Between the frame of a prosthetic hand and its screw-in wrist adapter sits one part that joins them and lets a six-wire lead out sideways. Measured from the adapter's axis, the frame ends in an edge 42 mm wide and 8 mm thick, cut away over its middle 25 mm and centred 1 mm toward the palm, with M3 threads at x = ±16.5 mm; the adapter has a 12 mm spigot, 2 mm high, and countersunk M3 screws at x = ±10, y = ±11 mm, which enter from below and reach 5 mm past its flange. The worst load is a 35 N knock on a fingertip, 185 mm above the frame's end and square to the palm; sweat gets in, the height should stay under 10 mm, and the yearly need is 20.

The knock makes 35 N x 185 mm = 6.5 N m at a frame edge only 8 mm thick. The frame tips about its edge, 4 mm from the screws, so each of the two M3 screws takes about 0.8 kN. That calls for metal under their heads, and 7075 milled from plate suits 20 a year.

The plate is 42 x 30 mm and 7.5 mm high. Two ribs, each 8.5 mm wide and 4 mm high, stand under the ends of the frame, where the screws pass. Between them a gap of 25 mm lets the lead turn out and gives the tips of the adapter's screws room. A slot 1 mm deep and 8.06 mm wide keeps the frame in place.

The 3.5 mm base gives the adapter's M3 screws seven turns of thread. A 12 mm bore through it centres the spigot and passes the lead. Anodising protects it from sweat.

CAD program (FreeCAD, mm):

```python
"""Wrist plate."""

import FreeCAD as App
import Part
from FreeCAD import Vector

CLEAR = {1.6: 1.8, 2: 2.2, 2.5: 2.7, 3: 3.2}  # ISO 273 fine, but medium for M1.6
LEAD_IN = 0.3
FRAME_Y = (-5, 3)
WRIST_PLAN, WRIST_RIB, WRIST_T, WRIST_GAP, WRIST_SLOT, WRIST_BEVEL = (42, 30, 5), 4, 3.5, 25, 1, 0.6
WRIST_SCREW_X = 16.5
SPIGOT_D = 12
FLANGE_SCREWS = [(x, y) for x in (-10, 10) for y in (-11, 11)]
FLANGE_Z = -WRIST_RIB - WRIST_T


def box(x0, x1, y0, y1, z0, z1):
    return Part.makeBox(x1 - x0, y1 - y0, z1 - z0, Vector(x0, y0, z0))


def hole(mouth, d, depth):
    return Part.makeCylinder(d / 2, depth, mouth)


def lead_in(mouth, d):
    return Part.makeCone(d / 2 + LEAD_IN, d / 2 - LEAD_IN, 2 * LEAD_IN, mouth)


def seat_bore(mouth, d, depth):
    return hole(mouth, d, depth).fuse(lead_in(mouth, d))


def countersunk(mouth, d, depth):
    """For an ISO 10642 screw."""
    return hole(mouth, CLEAR[d], depth).fuse(Part.makeCone(1.12 * d, d / 2, 0.62 * d, mouth))


length, width, radius = WRIST_PLAN
plate = box(-length / 2, length / 2, -width / 2, width / 2, FLANGE_Z, 0)
corners = [e for e in plate.Edges if abs(e.CenterOfMass.z - FLANGE_Z / 2) < 0.01]
plate = plate.makeFillet(radius, corners)
rim = [e for e in plate.Edges if e.CenterOfMass.z < FLANGE_Z + 0.01]
plate = plate.makeChamfer(WRIST_BEVEL, rim)

plate = plate.cut(box(-WRIST_GAP / 2, WRIST_GAP / 2, -20, 20, -WRIST_RIB, 1))
plate = plate.cut(box(-30, 30, FRAME_Y[0] - 0.03, FRAME_Y[1] + 0.03, -WRIST_SLOT, 1))
# The bores run 1 mm past the flange, into the gap
plate = plate.cut(seat_bore(Vector(0, 0, FLANGE_Z), SPIGOT_D, WRIST_T + 1))
for x in (-WRIST_SCREW_X, WRIST_SCREW_X):
    plate = plate.cut(countersunk(Vector(x, sum(FRAME_Y) / 2, FLANGE_Z), 3, -FLANGE_Z))
for x, y in FLANGE_SCREWS:
    plate = plate.cut(hole(Vector(x, y, FLANGE_Z), 3, WRIST_T + 1))

result = plate.removeSplitter()
Part.show(result)
```
